Each wheel of a robot base overhangs the body on a short shaft. This part carries that shaft and the gearmotor that drives it. Datum: the hull's outer face at the axle, z outward.

- Hull: 44 H7 seat through a wall about 12 thick; six M3 threads on a 50.5 circle.
- Two 6902 bearings (15 x 28 x 7, static rating 2.24 kN), on a shaft whose shoulder keeps them apart from z = -18.5 to -4.5.
- Shim between the inner bearing and its circlip: 27.7 outside, 25 inside, 0.46 thick. It keeps the circlip's lugs off the turning inner ring.
- Wheel load at z = 33.5: 89 N standing, 600 N off a door sill.
- Turning hub from z = 5.
- Gearhead: 42 across, face at z = -30, pilot 28 x 2, four M3 threads 7 deep on a 35 circle. It must be in line with the shaft.
- The complete drive goes in and out of the hull from outside.
- Dry indoor use; 600 a year.

Shaft and gearhead must share one axis, so I put both bearings and the gearhead's pilot in a single 28 mm bore, cut in the same chucking as the 43.96 mm spigot. That makes it a turned part, in 6061-T6.

The bearing centres are 21 mm apart, so the outer one takes (33.5 + 22) / 21 = 2.64 times the wheel load. Off the sill that is 1.6 kN, under its rating of 2.24 kN.

A lip 25 mm across at the outer end stops the bearings, and a groove at the inner end takes a circlip for a 28 mm bore. The drive has to leave outward, so a collar 59 mm across and 4 mm thick rests on the hull's face, with six countersunk holes. It ends at z = 4, which leaves 1 mm to the hub.

The gearhead's screws also go in from outside. Four countersunk holes run the block's full 34 mm, between bore and spigot. M3 x 40 screws then get about 6 mm of the gearhead's thread.

The model, in CadQuery:

```python
"""Bearing block. Here z = 0 is its inner end, 30 mm inside the hull's outer face.

BOSS_FACE (the hull's outer face), COLLAR_FACE, BLOCK_FROM, BEARINGS and CLIP_FACE count from the robot's centre.
"""

import math
import cadquery as cq

BOSS_FACE = 163
M3_CLEAR = 3.4
LEAD_IN = 0.5
COLLAR_D, COLLAR_T = 59, 4
COLLAR_FACE = BOSS_FACE + COLLAR_T
COLLAR_PCD, COLLAR_SCREWS, COLLAR_SINK = 50.5, 6, 6.9
BLOCK_FROM, BLOCK_D, LIP_D = 133, 43.96, 25
BEARING_D = 28
BEARING_W = 7
BEARINGS = (137.5, 158.5)  # the outer one takes 2.64 times the wheel's load: 1.6 kN off a 10 mm sill with the payload
CLIP_GROOVE = 29.4
CLIP_SLOT = 1.3
SHIM_ROOM = 0.5
CLIP_FACE = BEARINGS[0] - SHIM_ROOM
GEAR_PCD = 35
GEAR_CLEAR = 3.6


def polar(angle, out, aside=0):
    """A place in plan: so far out toward that angle, and so far to its left."""
    c, s = math.cos(math.radians(angle)), math.sin(math.radians(angle))
    return (out * c - aside * s, out * s + aside * c)


COLLAR_HOLES = [polar(30 + 360 / COLLAR_SCREWS * k, COLLAR_PCD / 2) for k in range(COLLAR_SCREWS)]
GEAR_HOLES = [polar(45 + 90 * k, GEAR_PCD / 2) for k in range(4)]


def turned(*points):
    """A half section (radius, height) to revolve about z."""
    return cq.Workplane("XZ").polyline(points).close()


boss, top, c = BOSS_FACE - BLOCK_FROM, COLLAR_FACE - BLOCK_FROM, LEAD_IN
lip, groove = BEARINGS[1] + BEARING_W - BLOCK_FROM, CLIP_FACE - BLOCK_FROM
body, collar, seat = BLOCK_D / 2, COLLAR_D / 2, BEARING_D / 2
block = turned((seat + c, 0), (body - c, 0), (body, c), (body, boss), (collar, boss), (collar, top - c), (collar - c, top),
               (LIP_D / 2, top), (LIP_D / 2, lip), (seat, lip), (seat, groove), (CLIP_GROOVE / 2, groove), (CLIP_GROOVE / 2, groove - CLIP_SLOT),
               (seat, groove - CLIP_SLOT), (seat, c)).revolve(360, (0, 0, 0), (0, 1, 0))
block = (
    block.faces(">Z").workplane(origin=(0, 0, top))
    .pushPoints(COLLAR_HOLES).cskHole(M3_CLEAR, COLLAR_SINK, 90, depth=COLLAR_T)
    .pushPoints(GEAR_HOLES).cskHole(GEAR_CLEAR, COLLAR_SINK, 90, depth=top)
)

result = block
```
